Each plug-in cartridge of a surge protector is held and connected by two spring contacts alone, so one contact must resist pulling with about 7 to 25 N and pass a 40 kA, 8/20 µs surge. It grips a tinned brass blade, 1 mm thick and 7 mm wide, whose end stops 1.8 mm above a flat copper conductor; the contact is joined to that conductor and centred under the blade by a pip of 1.6 mm diameter and 0.45 mm height. Above the conductor 7.9 mm are free, and 6 mm to either side of the blade's middle, across its thickness. The box reaches 70 °C, and 400,000 contacts a year are needed.

Soft copper would not keep its grip as a spring, so I stamp the clip from 0.5 mm phosphor bronze and tin it. It is a loop 7.2 mm wide and 7.7 mm high, with two leaves that lean in to a waist and flare out again to a 2.4 mm mouth.

The waist is 0.48 mm wide at rest, so the blade spreads each leaf by 0.26 mm. I estimate 22 N a leaf at about 420 MPa, still to be tested. With a friction of 0.3, two leaves hold with 13 N.

Bronze conducts worse than copper, so both leaves carry the surge, with 6.2 mm² together. A 0.8 mm slit in each leaf makes four fingers that find their own contact points. Inside bends have a radius of 1.5 mm, three thicknesses. A 1.65 mm hole in the base drops over the pip, and the clip is resistance welded on both sides of it.

CAD program (FreeCAD, mm):

```python
"""Clip. Drawn at rest: the blade spreads each leaf by 0.26. Both leaves are slit, so four fingers share the surge

X runs across the blade's thickness from its middle, Y away from the conductor, whose surface lies at Y = 8.7, and Z along the blade's width.
"""

import math
import FreeCAD as App
import Part
from FreeCAD import Vector

RIB = 1.2
PLAY = 0.2
BARRIER_T = 1.3
RAIL_Y = 5
SPINE_Y = RAIL_Y + RIB
BAR_T = 1.2
PIP_D = 1.6
FOOT_Y = SPINE_Y + BARRIER_T
BLADE_W = 7
CLIP_T, CLIP_R, CLIP_W, CLIP_H, WAIST, FLARE, FLARE_ANGLE, SLIT_W = 0.5, 1.5, 13.4, 5.5, -0.4, 2.5, 45, 0.8
CLIP_Y = FOOT_Y + BAR_T + CLIP_T / 2
LEAF = [(CLIP_W / 2, CLIP_Y), (WAIST, CLIP_Y + CLIP_H),
        (WAIST + FLARE * math.sin(math.radians(FLARE_ANGLE)),
         CLIP_Y + CLIP_H + FLARE * math.cos(math.radians(FLARE_ANGLE)))]
CLIP_PATH = [(-x, y) for x, y in reversed(LEAF)] + LEAF
PIP_HOLE = PIP_D + 0.05
SLIT_PATH = [((CLIP_W / 2 + WAIST) / 2, CLIP_Y + CLIP_H / 2), *LEAF[1:]]


def bent(path, thickness, radius, width):
    """A strip that is bent along its middle line, centred on the XY plane."""
    points = [Vector(x, y, 0) for x, y in path]
    directions = [(b - a).normalize() for a, b in zip(points, points[1:])]
    normals = [Vector(-d.y, d.x, 0) for d in directions]
    r = radius + thickness / 2

    # points of the middle line with their normals: three for each bend
    middle = [(points[0], normals[0])]
    for i in range(1, len(points) - 1):
        d1, d2 = directions[i - 1], directions[i]
        n1, n2 = normals[i - 1], normals[i]
        tangent = r * math.tan(d1.getAngle(d2) / 2)
        to_centre = r if d1.cross(d2).z > 0 else -r
        start = points[i] - d1 * tangent
        end = points[i] + d2 * tangent
        n = (n1 + n2).normalize()
        middle += [(start, n1), (start + n1 * to_centre - n * to_centre, n), (end, n2)]
    middle.append((points[-1], normals[-1]))

    right = [p - n * (thickness / 2) for p, n in middle]
    left = [p + n * (thickness / 2) for p, n in reversed(middle)]
    edges = []
    for side, other in ((right, left), (left, right)):
        for i in range(0, len(side), 3):
            edges.append(Part.LineSegment(side[i], side[i + 1]).toShape())
            if i + 3 < len(side):
                edges.append(Part.Arc(side[i + 1], side[i + 2], side[i + 3]).toShape())
        edges.append(Part.LineSegment(side[-1], other[0]).toShape())

    section = Part.Face(Part.Wire(edges))
    section.translate(Vector(0, 0, -width / 2))
    return section.extrude(Vector(0, 0, width))


clip = bent(CLIP_PATH, CLIP_T, CLIP_R, BLADE_W)
for s in (1, -1):
    clip = clip.cut(bent([(s * x, y) for x, y in SLIT_PATH], CLIP_T + PLAY, CLIP_R - PLAY / 2, SLIT_W))
clip = clip.cut(Part.makeCylinder(PIP_HOLE / 2, 2 * CLIP_T, Vector(0, CLIP_Y - CLIP_T, 0), Vector(0, 1, 0)))

result = clip
Part.show(result)
```
